At the lower end of a motor-driven slide, the lead screw needs a bearing support that takes its thrust both ways: 150 N rated, 300 N peak.

Origin: on the slide plate's front face, on its centreline; x outwards, y across, z up the slide. The plate is 40 mm wide. M4 screws come through it at y ±7, z 0, and reach 8.5 mm beyond the face. Two 4 mm dowels stand 4.5 mm proud at y ±15, z 0.

The screw's axis is at x 29. Its 8 mm journal carries two 688 bearings (8 x 16 x 5), with its shoulder on their upper face at z 7.5. A 10 mm washer and an M5 screw close the journal from below. The coupling above is rigid, so the axis must repeat when the block is removed. An end stop begins at z 11.5. We build 200 slides a year.

Position and thrust decide this block. It is milled from 6061-T6, 41 x 40 x 15 mm, and anodised.

Both bearings sit in one 16 mm seat, 10 mm deep, bored from above. Below it a 14 mm hole leaves a 1 mm ledge under the outer ring and room for the journal's washer and screw. For upward thrust, two M4 threads 11.6 mm either side of the axis take screws with 9 mm washers. These reach 0.9 mm over the seat's edge and stay clear of the turning shoulder.

At 300 N the screw pulls 29 mm from the plate: 8.7 N m. With 7.5 mm from the screws to the block's edge that is 1,160 N, or 580 N for each M4 screw, with 8.5 mm of thread engaged.

One dowel fits a reamed hole. The other fits a slot 5 mm long that points at the first, so the pair fixes position and angle without fighting over their spacing.

The model, in CadQuery:

```python
"""Foot block. The origin lies 6 mm behind the slide plate's front face and 54.5 mm below the brief's; x points into the plate, z up the slide."""

import cadquery as cq

PITCH = {2.5: 0.45, 3: 0.5, 4: 0.7, 5: 0.8, 6: 1.0}  # ISO metric coarse
LEAD_IN = 0.4  # chamfer at the mouth of a seat
POINT = 0.3  # length of a drill's point, in diameters

DOWEL_D = 4
PLATE_T = 12
PLATE_W = 40
FACE, EDGE = -PLATE_T / 2, PLATE_W / 2
SCREW_X = -35
FOOT_BLOCK_X, FOOT_BLOCK_Z = -47, (47, 62)
BEARING_688 = (8, 10.6, 16, 5)
JOURNAL_Z, KEEPER_R = FOOT_BLOCK_Z[1] - 2 * BEARING_688[3], 11.6  # two washers keep the outer rings in their seat
JOINT_Y, DOWEL_Y, FOOT_BLOCK_MID = (-7, 7), (-15, 15), sum(FOOT_BLOCK_Z) / 2  # two dowels hold the foot block in line
DOWEL_SLOT = 5  # the second dowel stands in a slot that points at the first
DOWEL_DEPTH = 6
WAY_D = 14


def bore(*profile):
    """A bore that runs down from the origin, turned from (radius, depth) corners."""
    points = [(0, 0)] + [(r, -depth) for r, depth in profile]
    return cq.Workplane("XZ").polyline(points).close().revolve(360, (0, 0, 0), (0, 1, 0)).val()


def tapped(d, depth):
    """A blind thread, drawn at its major diameter, that ends in the drill's point."""
    drill, drilled = d - PITCH[d], depth + 3 * PITCH[d]
    return bore((d / 2, 0), (d / 2, depth), (drill / 2, depth), (drill / 2, drilled), (0, drilled + POINT * drill))


def reamed(d, depth):
    """A blind reamed hole with a lead-in, that ends in the drill's point."""
    r, drill, drilled = d / 2, round(d - 0.15, 2), depth + 1
    return bore(
        (r + LEAD_IN, 0), (r, LEAD_IN), (r, depth),
        (drill / 2, depth), (drill / 2, drilled), (0, drilled + POINT * drill),
    )


def placed(tool, plane, origin, points):
    """Copies of a bore at points of a workplane, running against its normal."""
    return cq.Workplane(plane, origin=origin).pushPoints(points).eachpoint(lambda loc: tool.moved(loc), True)


top, height = FOOT_BLOCK_Z[1], FOOT_BLOCK_Z[1] - FOOT_BLOCK_Z[0]
joint = (FACE, 0, FOOT_BLOCK_MID)

block = (
    cq.Workplane("XY", origin=(FOOT_BLOCK_X, -EDGE, FOOT_BLOCK_Z[0]))
    .box(FACE - FOOT_BLOCK_X, PLATE_W, height, centered=False)
    # seat of two 688 bearings, H7
    .faces(">Z").workplane(origin=(SCREW_X, 0, top))
    .cboreHole(WAY_D, BEARING_688[2], top - JOURNAL_Z)
    .faces(">Z").edges("%CIRCLE").chamfer(LEAD_IN)
)

# screws, dowel and keepers
block = (
    block
    .cut(placed(tapped(4, 10), "YZ", joint, [(y, 0) for y in JOINT_Y]))
    .cut(placed(reamed(DOWEL_D, DOWEL_DEPTH), "YZ", joint, [(DOWEL_Y[0], 0)]))
    .cut(placed(tapped(4, 8.5), "XY", (SCREW_X, 0, top), [(0, -KEEPER_R), (0, KEEPER_R)]))
)

# the second dowel's slot: as wide as the dowel, H7, with a lead-in
slot_plane = cq.Plane(origin=(FACE, DOWEL_Y[1], FOOT_BLOCK_MID), xDir=(0, 1, 0), normal=(-1, 0, 0))
slot = cq.Workplane(slot_plane).slot2D(DOWEL_SLOT, DOWEL_D).extrude(DOWEL_DEPTH)
lead_in = (
    cq.Workplane(slot_plane)
    .slot2D(DOWEL_SLOT + 2 * LEAD_IN, DOWEL_D + 2 * LEAD_IN)
    .extrude(LEAD_IN, taper=45)
)

result = block.cut(slot).cut(lead_in)
```
